Behind this lens lie four touch keys and three lit digits of a litter box's display. The digits should be invisible until they light. The lens goes into a recess 2.3 mm deep, whose floor has openings for the lamps, and lies inside a loose ring of 72.2 mm inner diameter. That ring's flange, 1 mm thick, reaches 2 mm inwards on the recess's floor and must be kept from falling out. At the top the ring has a pocket for the lens's gate scar, 5 mm wide and 0.5 mm deep from its inner face, which reaches from the recess's floor 1.75 mm up. The keys sense a finger through lens and floor. Expect damp cloths and paws; 60,000 are needed a year.

Smoked acrylic hides the digits until their lamps shine through it. It also insulates, so the keys can sense a finger through it, and it has a hard, glossy face for wiping.

The disc is 72 mm across and 2.3 mm thick, as thick as the recess is deep, with 0.1 mm of play in the ring. Tape 0.1 mm thick lifts its face that much above the recess's edge. Round its back I cut a rebate 1.05 mm high and 2.1 mm wide. It leaves a 1.25 mm edge over the ring's flange, so once the lens is taped down the ring is held as well. The middle, 67.8 mm across, stays flat for the tape.

The front edge has a 0.3 mm bevel. The mould parts at the rebate, and the gate is on the outer edge at the top, right at the rebate, 4 mm wide and 0.5 mm high. There the ring's pocket takes its scar, which may stand out 0.4 mm, and the ring's front covers it.

The model, in build123d:

```python
"""Display lens."""

from functools import cache
from build123d import *

PLAY = 0.3
DISPLAY_Y = -260
LENS_D = 72
LENS_T = 2.3
LENS_SEAT = DISPLAY_Y + LENS_T
RIM_FLANGE_W, RIM_FLANGE_T = 2, 1
LENS_REBATE = LENS_SEAT - RIM_FLANGE_T - 0.05


@cache
def make_display_lens():
    """Taped to the recess's floor, which lies at y = -257.7; the front faces -Y. Its rebate holds the ring (RIM)."""
    seat, r = LENS_SEAT, LENS_D / 2
    with BuildPart() as lens:
        with BuildSketch():
            Polygon((0, DISPLAY_Y), (r - PLAY, DISPLAY_Y), (r, DISPLAY_Y + PLAY), (r, LENS_REBATE), (r - RIM_FLANGE_W - 0.1, LENS_REBATE),
                    (r - RIM_FLANGE_W - 0.1, seat), (0, seat), align=None)
        revolve(axis=Axis.Y)
    return lens.part


result = make_display_lens()
```
